This column joins a robot's turning lid to its shoulder. Datum: lower face, central axis, angles from +x.

- **Lid:** spigot Ø124 × 4; eight M8 screws from below on Ø150; Ø8 dowel at R75, 22.5°.
- **Shoulder:** face 306 mm up, recess Ø150; four M10 studs at ±68/±68; Ø8 dowel at 76/−38.
- **Cable bridge:** sits 310 mm up, two M4 on Ø139. Its M50 gland nut, 60 mm across flats, hangs inside.
- **Motor stool:** on the lid at R138.5, 248°; 92 mm radially × 116 mm, sliding ±3 mm radially. The 92 mm square motor stands on it from 55 mm up. Its lead enters through a Ø24 grommet at 212°, 155 mm up.

The shoulder brings 280 Nm at peak, 800 Nm in a crash. The tool, 850 mm out, should move under 0.1 mm through the column's bending. Make 200 a year.

Bending stiffness sets the tube. At 175 mm outside and 7 mm wall it has 13 million mm⁴, and 280 Nm over 0.3 m tilts the tool by 0.08 mm. A 120 mm tube would give 0.25 mm. The 175 mm still leaves 5 mm to the motor, or 2 mm when its stool is slid right in.

A356, sand cast lying over one core, makes tube, foot and top flange in one piece, and the core's prints form both end faces. The bore narrows to 118 mm at the foot and 128 mm at the top. That leaves metal for the M8 threads, the studs and the bridge's screws, and still passes the gland nut.

The 316 mm foot spreads the pressing side of the moment over the lid, with gussets at 0°, 90° and 180°. The fourth side stays free for the motor, and the foot is notched round its stool. Both ends are milled, with a recess below and a 4 mm spigot above.

The part in CadQuery (millimetres):

```python
"""Column. Its lower face is at z = 195, so heights here are 195 more than in the brief."""

import math
import cadquery as cq

DRAFT = math.tan(math.radians(1.1))
LEAD = 0.5
EASY = 0.15
PITCH = {3: 0.5, 4: 0.7, 5: 0.8, 6: 1, 8: 1.25, 10: 1.5, 12: 1.75}
LID_TOP = 195
LID_SPIGOT = 124
SPIGOT_H = 4
COLUMN_CIRCLE = 150
COLUMN_PIN_TURN = 22.5
COLUMN_D, COLUMN_WALL, COLUMN_FOOT_R, COLUMN_FOOT_T, COLUMN_TOP = 175, 7, 158, 10, 501
GUSSET_R, GUSSET_Z, GUSSET_T, GUSSET_BLEND, GUSSETS = 148, 315, 14, 4, (0, 90, 180)
SQUARE = 170
SQUARE_CORNER = 13
SQUARE_T = 22
SQUARE_SPIGOT = 150
STUD_AT = 68
GROMMET_TURN, GROMMET_Z, GROMMET_D = 212, 350, 24
SHOULDER_PIN = (76, -38)
THROAT = 128
BRIDGE_PITCH = 139
MOTOR1_R, MOTOR1_TURN = 138.5, 248
STOOL_L = 92
STOOL_W = 116
STOOL_SLIDE = 3
AXIS = (0, 0, 0), (0, 0, 1)


def polar(r, turn):
    return r * math.cos(math.radians(turn)), r * math.sin(math.radians(turn))


def circle(d, count, start=0):
    return [polar(d / 2, start + 360 * k / count) for k in range(count)]


def four(x, y):
    return [(x, y), (-x, y), (-x, -y), (x, -y)]


def outline(points, plane="XY", offset=0):
    """A closed wire through corners (x, y), or (x, y, radius) where they are rounded."""
    at = [cq.Vector(p[0], p[1], 0) for p in points]
    path = cq.Workplane(plane).workplane(offset=offset)
    for k, p in enumerate(points):
        a, b = (at[k - 1] - at[k]).normalized(), (at[(k + 1) % len(at)] - at[k]).normalized()
        r, half = p[2] if len(p) > 2 else 0, a.getAngle(b) / 2
        back = r / math.tan(half)
        start, end = at[k] + a * back, at[k] + b * back
        path = path.lineTo(start.x, start.y) if k else path.moveTo(start.x, start.y)
        if r:
            mid = at[k] + (a + b).normalized() * (r / math.sin(half) - r)
            path = path.threePointArc((mid.x, mid.y), (end.x, end.y))
    return path.close()


def revolved(points):
    """Turns a profile of (r, z) about the Z axis."""
    return outline(points, "XZ").revolve(360, (0, 0, 0), (0, 1, 0))


def holes(points, z, d, depth):
    """Cutters for holes from height z: up, or down where depth is negative."""
    return cq.Workplane("XY", origin=(0, 0, z)).pushPoints(points).circle(d / 2).extrude(depth)


def threads(points, z, m, bite, way=1):
    """Cutters for blind threads for screws that go in by bite: up, or down where way is -1."""
    pitch = PITCH[m]
    thread = holes(points, z, m, way * (bite + 1.5 * pitch))
    return thread.union(holes(points, z, round(m - pitch + 0.001, 1), way * (bite + 3.5 * pitch)))


COLUMN_SCREWS, COLUMN_PIN, STUDS = circle(COLUMN_CIRCLE, 8), polar(COLUMN_CIRCLE / 2, COLUMN_PIN_TURN), four(STUD_AT, STUD_AT)
BRIDGE_SCREWS = circle(BRIDGE_PITCH, 2)
SQUARE_EDGE = SQUARE / 2 * (1 - DRAFT) + 1  # draft to both sides of the parting
SQUARE_HALF = [(SQUARE_EDGE, SQUARE / 2 - SQUARE_CORNER, 3), (SQUARE_EDGE - SQUARE_CORNER, SQUARE / 2, 3)]
SQUARE_SIDE = [(x, -y, r) for x, y, r in SQUARE_HALF[::-1]] + [(SQUARE / 2 + 1, 0)] + SQUARE_HALF
COLUMN_SQUARE = SQUARE_SIDE + [(-x, -y, *r) for x, y, *r in SQUARE_SIDE]


def column_body():
    r, foot, under = COLUMN_D / 2, LID_TOP + COLUMN_FOOT_T, COLUMN_TOP - SQUARE_T

    def rib(x, t, top):
        return outline([(-t / 2, foot - 2), (t / 2, foot - 2), (t / 2, top, 3), (-t / 2, top, 3)], "YZ", x).val()

    gusset = cq.Workplane(obj=cq.Solid.makeLoft([rib(r - 4, GUSSET_T, GUSSET_Z + 7), rib(GUSSET_R, GUSSET_T - 4, foot + 3)], True))

    def at_root(edge):
        on_tube = all(math.hypot(p.x, p.y) < r + 0.1 for p in (edge.startPoint(), edge.endPoint()))
        return on_tube and foot < edge.BoundingBox().zmax < GUSSET_Z + 7

    tube = cq.Workplane("XY", origin=(0, 0, foot - 2)).circle(r).extrude(under - 1 - (foot - 2))
    for turn in GUSSETS:
        tube = tube.union(gusset.rotate(*AXIS, turn))
    tube = tube.edges().filter(at_root).fillet(GUSSET_BLEND)

    base = revolved([(0, LID_TOP), (COLUMN_FOOT_R, LID_TOP), (COLUMN_FOOT_R - 3, foot, 4), (r, foot + 5, 7), (r, foot + 20), (0, foot + 20)])
    spigot = (
        cq.Workplane("XY", origin=(0, 0, COLUMN_TOP - 2))
        .circle((SQUARE_SPIGOT - EASY) / 2)
        .extrude(SPIGOT_H + 2)
        .faces(">Z")
        .edges()
        .chamfer(LEAD)
    )
    return (
        outline(COLUMN_SQUARE, "XY", under - 3)
        .extrude(SQUARE_T + 3)
        .cut(revolved([(r - 5, under - 3.5), (SQUARE, under + 4), (SQUARE, under - 5), (r - 5, under - 5)]))
        .union(tube)
        .union(base)
        .union(spigot)
    )


def column_room():
    r, foot, top = COLUMN_D / 2 - COLUMN_WALL, LID_SPIGOT / 2 - 3, THROAT / 2
    return revolved([(0, LID_TOP - 1), (foot, LID_TOP - 1), (foot, LID_TOP + 28, 8), (r, LID_TOP + 55, 20), (r, COLUMN_TOP - 55, 20), (top, COLUMN_TOP - 25, 20), (top, COLUMN_TOP + SPIGOT_H + 1), (0, COLUMN_TOP + SPIGOT_H + 1)])


stool_notch = (
    cq.Workplane("XY")
    .box(STOOL_L + STOOL_SLIDE + 0.5, STOOL_W + 4, 31, centered=False)
    .edges("|Z")
    .fillet(9)
    .translate((MOTOR1_R - STOOL_L / 2 - STOOL_SLIDE - 0.5, -STOOL_W / 2 - 2, LID_TOP - 1))
    .rotate(*AXIS, MOTOR1_TURN)
)
seat_r, seat_end = LID_SPIGOT / 2, LID_TOP + SPIGOT_H + 1
lid_seat = revolved([(0, LID_TOP), (seat_r + LEAD, LID_TOP), (seat_r, LID_TOP + LEAD), (seat_r, seat_end), (0, seat_end)])
grommet_hole = (
    cq.Workplane("YZ", origin=(COLUMN_D / 2 + 1, 0, GROMMET_Z))
    .circle(GROMMET_D / 2)
    .extrude(-(COLUMN_WALL + 4))
    .rotate(*AXIS, GROMMET_TURN)
)

result = (
    column_body()
    .cut(column_room())
    .cut(stool_notch)
    .cut(lid_seat)
    .cut(threads(COLUMN_SCREWS, LID_TOP, 8, 16))
    .cut(holes(STUDS, COLUMN_TOP, 10, -(SQUARE_T + 3)))
    .cut(holes([COLUMN_PIN], LID_TOP, 8, 14))
    .cut(holes([SHOULDER_PIN], COLUMN_TOP, 8, -14))
    .cut(threads(BRIDGE_SCREWS, COLUMN_TOP + SPIGOT_H, 4, 9, -1))
    .cut(grommet_hole)
)
```
